This guard covers the upper front edge of a 65 mm cutter blade and leaves the mouth open for cloth.

All positions are in millimetres from the drive worm's axis at the handle ring's face, x rearward, z toward the blade's open side. The blade turns about (−35, −16), between z 11.5 and 12.5. It has six curved sides, 32.5 from its axis at the corners and 29.5 at the middle of each side. Cover its edge from 58° to 189°, counted from +x toward +y; cloth enters beyond that. The head has a post at (−65.9, 1.9) with its top at z 11 and an M2.5 thread. The rear guard's top face is at z 16, with a 1.8 mm hole at (−18, 8.3) for a 1.6 mm thread-forming screw from below. A sharpening stone, 18 mm across, works at x −35, y 21 and must stay free.

Hands lean on the guard with 20 N. It meets oil and lint. Quantity: 20,000 a year.

I carry the top plate at z 16, level with the rear guard's top face, so the two overlap at the eye without a step in the plate. It is 2 mm thick and stays 3.5 mm above the blade. The inner arc of 27.3 mm radius overlaps the blade by 5.2 mm at its corners and by 2.2 mm at the middle of its sides.

A plate alone leaves the edge open from the front, so a skirt 1.6 mm thick hangs 7 mm down to z 9, past the blade's underside. It stops at x −46, 2 mm short of the stone. At the front it runs on round the nose to x −69.5, since a skirt that ends at y −10 leaves the edge below open to fingers. The last 4° of edge before the mouth have no skirt, as one there would meet the blade. Behind the stone, where fingers could reach the edge from the side, a second length, as thick and as deep, hangs from x −24 to x −17. A rim only 2 mm outside the edge at x −24 would leave that skirt all but touching the blade, so the rim lies 3.6 mm outside it and the skirt clears the blade by 1.6 mm. The gap at the stone stays open and needs a warning to keep fingers away.

A post under the plate reaches the head's post at z 11 and takes a countersunk M2.5 screw, and a rib ties it to the skirt. At the other end an eye 3.5 mm high gives the small screw enough plastic, with a 1.35 mm pilot. The upper edges are rounded by 0.6 mm for the hand. It is moulded in acetal, which is tough and stands oil. The 20 N load is to be tested.

CAD program (OpenSCAD, mm):

```openscad
// Front guard.

$fn = 96;
eps = 0.01;

function polar(r, angle, about = [0, 0]) = about + r * [cos(angle), sin(angle)];

BLADE_AT = [-35, -16];
COUNTERSUNK = [[1.6, 0.96], [2.5, 1.5], [3, 1.65], [4, 2.2]];  // DIN 965 screw and head height
HEAD_HALF = 11;
GUARD_IN_R = 27.3;
GUARD_Z = 16;
GUARD_T = 2;
GUARD_FILLET = 0.6;
SKIRT_H = 7;
SKIRT_T = 1.6;
FRONT_SCREW_AT = polar(35.7, 150, BLADE_AT);
EYE_AT = polar(29.7, 55, BLADE_AT);
EYE_R = 4.6;
EYE_H = 3.5;
EYE_HOLE = 2;
EYE_PILOT = 1.35;

// The mouth of the countersink in which a screw's head lies flush.
function flush_sink(d) = d + 2 * lookup(d, COUNTERSUNK);

mouth = polar(GUARD_IN_R, 189, BLADE_AT);
inner_end = polar(GUARD_IN_R, 58, BLADE_AT);
heel = [EYE_AT.x + 3.5, EYE_AT.y];
nose = [-80.3, -12.3];
brow = [-71.8, 12.6];
back = [-16.5, 16.8];
top = GUARD_Z + GUARD_T;

// Points of the counterclockwise arc from a through b towards c, and `over` degrees past it.
// The end point is left to the next stretch of the outline.
function arc(a, b, c, over = 0, n = 48) =
    let (
        p = b - a,
        q = c - a,
        d = 2 * (p.x * q.y - p.y * q.x),
        o = a + [q.y * (p * p) - p.y * (q * q), p.x * (q * q) - q.x * (p * p)] / d,
        r = norm(a - o),
        start = atan2(a.y - o.y, a.x - o.x),
        sweep = 2 * asin(norm(q) / 2 / r) + over
    )
    [for (i = [0 : n - 1]) polar(r, start + sweep * i / n, o)];

// The convex outer outline; it runs on past the mouth and the heel, where the inner edge is cut.
module outline() {
    offset(r = 2.5) offset(delta = -2.5)
        polygon(concat(
            arc(back, [-42, 19], brow),
            arc(brow, [-76.6, 0.7], nose),
            arc(nose, [-69.5, -19.3], mouth, over = 10),
            [back + 2.5 * (heel - back)]
        ));
}

// Section of the cutter for the inner edge, from the blade's axis out, with the fillet at the top.
module inner_edge() {
    polygon(concat(
        [[0, -eps], [GUARD_IN_R, -eps]],
        [for (a = [0 : 7.5 : 90])
            [GUARD_IN_R + GUARD_FILLET * (1 - cos(a)), GUARD_T - GUARD_FILLET * (1 - sin(a))]],
        [[GUARD_IN_R + GUARD_FILLET, GUARD_T + eps], [0, GUARD_T + eps]]
    ));
}

module plate() {
    translate([0, 0, GUARD_Z])
        difference() {
            hull()
                for (a = [0 : 7.5 : 90])
                    linear_extrude(GUARD_T - GUARD_FILLET * (1 - sin(a)))
                        offset(delta = -GUARD_FILLET * (1 - cos(a)))
                            outline();

            // around the blade
            translate(BLADE_AT)
                rotate_extrude($fn = 240)
                    inner_edge();

            // straight from the inner end to the heel
            translate(inner_end)
                rotate([90, 0, atan2(heel.y - inner_end.y, heel.x - inner_end.x) + 90])
                    translate([-GUARD_IN_R, 0, -5])
                        linear_extrude(25)
                            inner_edge();
        }
}

// Extrudes a convex shape down from the guard's underside, narrowing by the taper.
module tapered(h, taper = 1, over = eps) {
    hull() {
        translate([0, 0, GUARD_Z])
            linear_extrude(over)
                children();
        translate([0, 0, GUARD_Z - h])
            linear_extrude(eps)
                offset(delta = -h * tan(taper))
                    children();
    }
}

// the skirt in front of the blade's edge, in two lengths with the stone between them
module skirt() {
    difference() {
        intersection() {
            tapered(SKIRT_H) offset(delta = -0.3) outline();
            union() {
                tapered(SKIRT_H)
                    polygon([[-90, -25], [-69.5, -25], [-69.5, 25], [-90, 25]]);
                tapered(SKIRT_H)
                    polygon([[-90, 8], [-69.5, 8], [-46, 13], [-46, 25], [-90, 25]]);
                tapered(SKIRT_H)
                    polygon([[-24, 15], [-17, 15], [-17, 25], [-24, 25]]);
            }
        }
        tapered(SKIRT_H + eps, taper = -1, over = 2 * eps)
            offset(delta = -0.3 - SKIRT_T)
                outline();
    }
}

module eye() {
    translate([EYE_AT.x, EYE_AT.y, GUARD_Z])
        rotate_extrude()
            polygon([
                [0, 0], [EYE_R, 0], [EYE_R - 0.1, EYE_H - 0.6],
                [EYE_R - 0.7, EYE_H], [0, EYE_H]
            ]);
}

module post() {
    tapered(GUARD_Z - HEAD_HALF)
        translate(FRONT_SCREW_AT)
            circle(2.7);
}

// a rib from the post to the skirt
module rib() {
    tapered(GUARD_Z - HEAD_HALF - 0.3)
        translate(FRONT_SCREW_AT - [9.2 / 2, 0])
            square([9.2, 1.4], center = true);
}

// A through hole with a 90 degree countersink, down from z = 0.
module countersunk_hole(d, sink) {
    translate([0, 0, -20])
        cylinder(h = 20 + eps, d = d);
    translate([0, 0, -sink / 2])
        cylinder(h = sink / 2 + eps, r1 = 0, r2 = sink / 2 + eps);
}

difference() {
    union() {
        plate();
        skirt();
        eye();
        post();
        rib();
    }
    translate([EYE_AT.x, EYE_AT.y, GUARD_Z + EYE_H])
        countersunk_hole(EYE_PILOT, EYE_HOLE);
    translate([FRONT_SCREW_AT.x, FRONT_SCREW_AT.y, top])
        countersunk_hole(2.7, flush_sink(2.5));
}
```
